Background: a bought foam bumper has to be screwed to a round rail at the back of a delivery cart. Two of these adapters, one to each side, make the connection.

- The rail is a level 20 mm stainless tube at mid-height of the bumper.
- The bumper's back is flat aluminium, 53 mm high. At each adapter it has two M5 threads, 10 mm deep, one above the other and 36 mm apart, centred on the rail's height.
- The screws are put in from the rail's side, and have 9.5 mm heads.
- When the cart backs into something, one adapter may take 300 N, all of it at one screw.
- The bumper must come off for replacement.
- Indoors, wiped with disinfectant. 40 a year.

A flat plate welded across the back of the rail is enough: one screw passes over the tube and one under it. At 18 mm from the rail's axis, a 9.5 mm head stays 3 mm clear of the 10 mm tube radius, so a key gets in and the bumper comes off without touching the weld.

The plate is 53 mm high, like the bumper's back, and 30 mm wide. With 300 N at one screw the moment at the rail is 300 × 18 = 5.4 N m. A section of 30 × 4 mm has 80 mm³, so the stress is 68 MPa, well below what 304 bears.

It is laser-cut from 4 mm 304, which welds to the stainless rail and needs no paint. The two holes are 5.5 mm, which gives the M5 screws some play for welding error. The corners are rounded to 4 mm.

The model, in build123d:

```python
"""Bumper plate. Welded across the back of the rear rail; a screw passes over the tube and one under it."""

from build123d import *

CLEAR = {2.5: 2.9, 3: 3.4, 4: 4.5, 5: 5.5, 6: 6.6, 8: 9}  # clearance holes by thread
STOUT_T = 4
FOAM_H = 53
BUMPER_PLATE_W = 30
BUMPER_HOLES = 36
SIDES = (-1, 1)


def holes(points, d):
    """Holes through the sketch in hand."""
    with BuildSketch() as pattern:
        with Locations(*points):
            Circle(d / 2)
    return pattern.sketch


with BuildPart() as part:
    with BuildSketch():
        RectangleRounded(BUMPER_PLATE_W, FOAM_H, STOUT_T)
        add(holes([(0, s * BUMPER_HOLES / 2) for s in SIDES], CLEAR[5]), mode=Mode.SUBTRACT)
    extrude(amount=STOUT_T)

result = part.part
```
